- Part of a robot's rear wheel: it drives the front wheel by a belt, so that both treads run at one speed.
- Wheel radii: rear 51.4 mm on average, front 20.5. The front pulley's pitch radius is 11.
- Belt: round, 4 mm, stretched on by 6%. The two axles stand at 20° to each other.
- Datum: the wheel's flat back, with distances measured inward. The belt's centre is at 4.3 mm.
- A metal hub, Ø22 × 7.5, starts at 2 mm. Three M3 screws on 8 mm radius go through wheel and pulley into it. The motor's shaft, Ø6, passes through the middle.
- A fixed bracket stands at 9 mm.
- Torque to the front wheel: about 0.2 N m. Dust and knocks.
- Two a year; every gram counts.

Equal tread speed sets the size: 11 × 51.4 / 20.5 = 27.6, so the pitch radius is 27.5 mm.

Because the axles are at 20°, the belt enters the groove at a slant. The groove has a round bottom that fits the belt, and its sides flare by 15° to guide the belt in.

The pulley is 8 mm wide, which leaves 1 mm to the bracket. A bore in its back takes the hub, and a 2 mm web between hub and wheel is clamped by the three screws. The torque passes there, and the rim has only the belt to carry.

That allows a hollow on the wheel's side. It leaves 1.8 mm under the groove and a 1.4 mm floor, and the wheel's back closes it. An ABS print suits two such pieces: it is light and stiff. It is printed with the hollow facing down, so that the web lies on the bed and both its clamped faces come out flat. The hollow and the groove need support, which is picked out afterwards.

The part in FreeCAD (millimetres):

```python
"""Rear pulley. Z runs outward along the wheel's axis; the wheel's flat back is at z = -25.5, and distances inward from it run toward -Z."""

import FreeCAD as App
import Part
from FreeCAD import Vector
from math import cos, radians, sin


def polar(centre, length, angle):
    return centre[0] + length * cos(radians(angle)), centre[1] + length * sin(radians(angle))


M3_CLEAR = 3.4
REAR_W = 25.5
PULLEY_IN, PULLEY_WEB, REAR_BELT, REAR_PITCH_R = -33.5, 2, -29.8, 27.5
DRIVE_HUB_D = 22
WHEEL_HOLES = [polar((0, 0), 8, a) for a in (30, 150, 270)]
BELT_D = 4


def turned(points):
    """Revolves an (r, z) outline about Z."""
    outline = Part.makePolygon([Vector(r, 0, z) for r, z in points + points[:1]])
    return Part.Face(outline).revolve(Vector(0, 0, 0), Vector(0, 0, 1), 360)


def belt_groove(pitch_r, z):
    """Makes the cutter for a round-bottomed groove with flared sides."""
    seat, flare = (pitch_r, z), 15
    upper = polar(seat, BELT_D / 2, 90 + flare)
    middle = polar(seat, BELT_D / 2, 180)
    lower = polar(seat, BELT_D / 2, 270 - flare)
    bottom = Part.Arc(*[Vector(r, 0, h) for r, h in (upper, middle, lower)]).toShape()
    sides = Part.makePolygon([Vector(r, 0, h) for r, h in (lower, polar(lower, 3, -flare), polar(upper, 3, flare), upper)])
    groove = Part.Face(Part.Wire([bottom] + sides.Edges))
    return groove.revolve(Vector(0, 0, 0), Vector(0, 0, 1), 360)


rim, web = REAR_PITCH_R + 1.5, -REAR_W - PULLEY_WEB
pulley = turned([(3.2, -REAR_W), (rim, -REAR_W), (rim, PULLEY_IN), (DRIVE_HUB_D / 2 + 0.15, PULLEY_IN), (DRIVE_HUB_D / 2 + 0.15, web), (3.2, web)])
pulley = pulley.cut(belt_groove(REAR_PITCH_R, REAR_BELT))
pulley = pulley.cut(turned([(DRIVE_HUB_D / 2 + 2, -REAR_W), (rim - 5.3, -REAR_W), (rim - 5.3, PULLEY_IN + 1.4), (DRIVE_HUB_D / 2 + 2, PULLEY_IN + 1.4)]))  # hollow toward the wheel
for x, y in WHEEL_HOLES:
    pulley = pulley.cut(Part.makeCylinder(M3_CLEAR / 2, PULLEY_WEB, Vector(x, y, web)))

result = pulley
Part.show(result)
```
